This panel carries the instruments of a mains-powered control box. Datum is its centre.

It closes a sheet-metal case 352 × 160 mm inside, with 6 mm corner radii. Case screws (3.5 mm tapping) enter from both sides, 19 mm behind the face and 40 mm above and below centre. A frame in front is held by screws of 2.9 mm from behind, at ±120 and ±75 mm; its window shows 332 × 140 mm.

To fit: three controllers with 72 × 36 mm fronts and 68 × 33 mm cut-outs; a timer with a 45 × 45 mm cut-out and a cover 55 mm wide and 51 mm high; and four push buttons, 29.5 mm across, for 22.5 mm holes. Each needs a label above it, 10 mm high and 40 mm long for controllers, 30 mm for the rest. An earth stud is welded behind. The panel must match a painted case. 180 a year.

Two rows suit the window. The controllers stand 35 mm above centre, 111 mm apart. The timer sits 38 mm below centre under the right-hand one, and the buttons fill the rest of that row at 51 mm pitch. Every label fits above its instrument, and the plain web between the rows has room for the earth stud.

The panel is 1.5 mm mild steel, laser-cut, folded and powder-coated. The coat narrows every opening, so the rectangular cut-outs are 0.4 mm over size, at 68.4 × 33.4 and 45.4 × 45.4 mm. For the same reason the panel is 351.6 mm wide, 0.2 mm a side less than the case.

Flanges 28 mm deep fold back at both sides and take the case screws in 2.7 mm holes. They are 144 mm high against the panel's 159 mm, so they stay clear of the case's rounded corners. Four 3.4 mm holes pass the frame's screws.

The part in FreeCAD (millimetres):

```python
"""Front panel."""

import FreeCAD as App
import Part
from FreeCAD import Vector

SHEET = 1.5
BEND_R = 1.5
BEND = BEND_R + SHEET
CLEAR = {3: 3.4, 4: 4.5, 6: 6.6}  # clearance holes by thread
PILOT = {2.9: 2.3, 3.5: 2.7, 4.2: 3.3}  # pilot holes by tapping screw
CASE_W = 355
CASE_H = 163
COAT = 0.2  # room for the powder coat, a side
PANEL_W, PANEL_H = CASE_W - 2 * (SHEET + COAT), CASE_H - 4
FLANGE_L, FLANGE_W, CASE_SCREW_IN, CASE_SCREW_Z = 28, 144, 19, 40
BEZEL_SCREWS = [(i * 120, j * 75) for i in (-1, 1) for j in (-1, 1)]
COLUMN, ROW, LOW_ROW, BUTTON_PITCH = 111, 35, -38, 51
CONTROLLERS = [(k * COLUMN, ROW) for k in (-1, 0, 1)]
BUTTONS = [(k * BUTTON_PITCH - COLUMN, LOW_ROW) for k in range(4)]  # power, heat, start, stop
TIMER_AT = (COLUMN, LOW_ROW)
CONTROLLER_CUT = (68, 33)
TIMER_CUT = (45, 45)
BUTTON_HOLE = 22.5


def channel(width, top, radius):
    """A block from the flanges' ends up to top, with its two long upper edges rounded."""
    block = Part.makeBox(
        width, FLANGE_W, FLANGE_L + top, Vector(-width / 2, -FLANGE_W / 2, -FLANGE_L)
    )
    edges = [e for e in block.Edges if e.BoundBox.ZMin > top - 1 and e.BoundBox.YLength > 1]
    return block.makeFillet(radius, edges)


def round_hole(x, y, diameter):
    return Part.makeCylinder(diameter / 2, SHEET, Vector(x, y, -SHEET))


def window(x, y, size):
    w, h = [s + 2 * COAT for s in size]
    return Part.makeBox(w, h, SHEET, Vector(x - w / 2, y - h / 2, -SHEET))


def panel():
    plate_w = PANEL_W - 2 * BEND
    plate = Part.makeBox(plate_w, PANEL_H, SHEET, Vector(-plate_w / 2, -PANEL_H / 2, -SHEET))
    plate = plate.makeFillet(4, [e for e in plate.Edges if e.BoundBox.ZLength > SHEET / 2])
    flanges = channel(PANEL_W, 0, BEND).cut(channel(PANEL_W - 2 * SHEET, -SHEET, BEND_R))
    case_screws = [
        Part.makeCylinder(
            PILOT[3.5] / 2,
            2 * PANEL_W,
            Vector(-PANEL_W, j * CASE_SCREW_Z, -CASE_SCREW_IN),
            Vector(1, 0, 0),
        )
        for j in (-1, 1)
    ]
    bezel_screws = [round_hole(x, y, CLEAR[3]) for x, y in BEZEL_SCREWS]
    return plate.fuse(flanges).removeSplitter().cut(case_screws + bezel_screws)


cutouts = [window(x, y, CONTROLLER_CUT) for x, y in CONTROLLERS]
cutouts += [round_hole(x, y, BUTTON_HOLE) for x, y in BUTTONS]
cutouts.append(window(*TIMER_AT, TIMER_CUT))

result = panel().cut(cutouts)
Part.show(result)
```
